Two steering units stand up out of the deck of a paint-shop vehicle, and each needs a lift-off cover against dripping paint and curious hands. This part is the cover's front and top; a back sheet and two end sheets, 470 mm apart over their outer faces, close the rest. Measured from the steering axis and the deck plate, the machinery reaches 237 mm toward the front and 480 mm up. The well in the deck is 520 mm from front to back. A fitter lifts the finished cover, about 19 kg, by two bow handles on top with M6 threads 120 mm apart. 36 a year.

Drips land on the top and can run over its front edge, so I make those two faces from one sheet with a single fold and no seam along the front edge. It is 2 mm DC01, cut on the laser, and powder coated once the other sheets are welded in.

The sheet is 470 mm long, flush with the end sheets. The top is 500 mm deep, which leaves 10 mm to the well at front and back, and puts the front wall 11 mm clear of the machinery. At 495 mm high, its underside is 13 mm above the tallest part.

Four 6.6 mm holes take the handles' M6 screws from inside. The handles stand 110 mm apart about the middle, so the cover hangs level. The inner bend radius is 2.5 mm.

The part in FreeCAD (millimetres):

```python
"""Hood."""

import FreeCAD as App
import Part
from FreeCAD import Vector

CLEAR = {3: 3.4, 4: 4.5, 5: 5.5, 6: 6.6, 8: 9, 10: 11, 12: 13.5, 16: 17.5, 20: 22}
ENDS = (-1, 1)
PAD_T = 20
DRIVE_PAD_Z = 340
DRIVE_PAD_TOP = DRIVE_PAD_Z + PAD_T
HOOD_L = 470
HOOD_W = 500
HOOD_TOP = 855
HOOD_T = 2
HOOD_BEND = 2.5
HOOD_H = HOOD_TOP - DRIVE_PAD_TOP
HANDLE_SPAN = 120
HANDLE_GAP = 110
HANDLE_SCREWS = [(s * HANDLE_GAP / 2, t * HANDLE_SPAN / 2) for s in ENDS for t in ENDS]


def folded(path, t, radius):
    """The section of a sheet that is folded square along a path through its middle."""
    start, corner, end = path
    u = (corner - start).normalize()
    v = (end - corner).normalize()
    centre = corner + (v - u) * (radius + t / 2)
    out = (u - v).normalize()
    sides = []
    for side, r in ((-1, radius), (1, radius + t)):
        sides.append((
            start - v * (side * t / 2),
            centre - v * r,
            centre + out * r,
            centre + u * r,
            end + u * (side * t / 2),
        ))
    (a0, a1, a2, a3, a4), (b0, b1, b2, b3, b4) = sides
    edges = [
        Part.LineSegment(a0, a1).toShape(),
        Part.Arc(a1, a2, a3).toShape(),
        Part.LineSegment(a3, a4).toShape(),
        Part.LineSegment(a4, b4).toShape(),
        Part.LineSegment(b4, b3).toShape(),
        Part.Arc(b3, b2, b1).toShape(),
        Part.LineSegment(b1, b0).toShape(),
        Part.LineSegment(b0, a0).toShape(),
    ]
    return Part.Face(Part.Wire(edges))


def bore(shape, d, z0, z1, spots=((0, 0),)):
    return shape.cut([Part.makeCylinder(d / 2, z1 - z0, Vector(x, y, z0)) for x, y in spots])


HOOD_PATH = [
    Vector(-HOOD_L / 2, (HOOD_T - HOOD_W) / 2, 0),
    Vector(-HOOD_L / 2, (HOOD_T - HOOD_W) / 2, HOOD_H - HOOD_T / 2),
    Vector(-HOOD_L / 2, HOOD_W / 2, HOOD_H - HOOD_T / 2),
]

hood = folded(HOOD_PATH, HOOD_T, HOOD_BEND).extrude(Vector(HOOD_L, 0, 0))
hood = bore(hood, CLEAR[6], HOOD_H - HOOD_T, HOOD_H, HANDLE_SCREWS)

result = hood
Part.show(result)
```
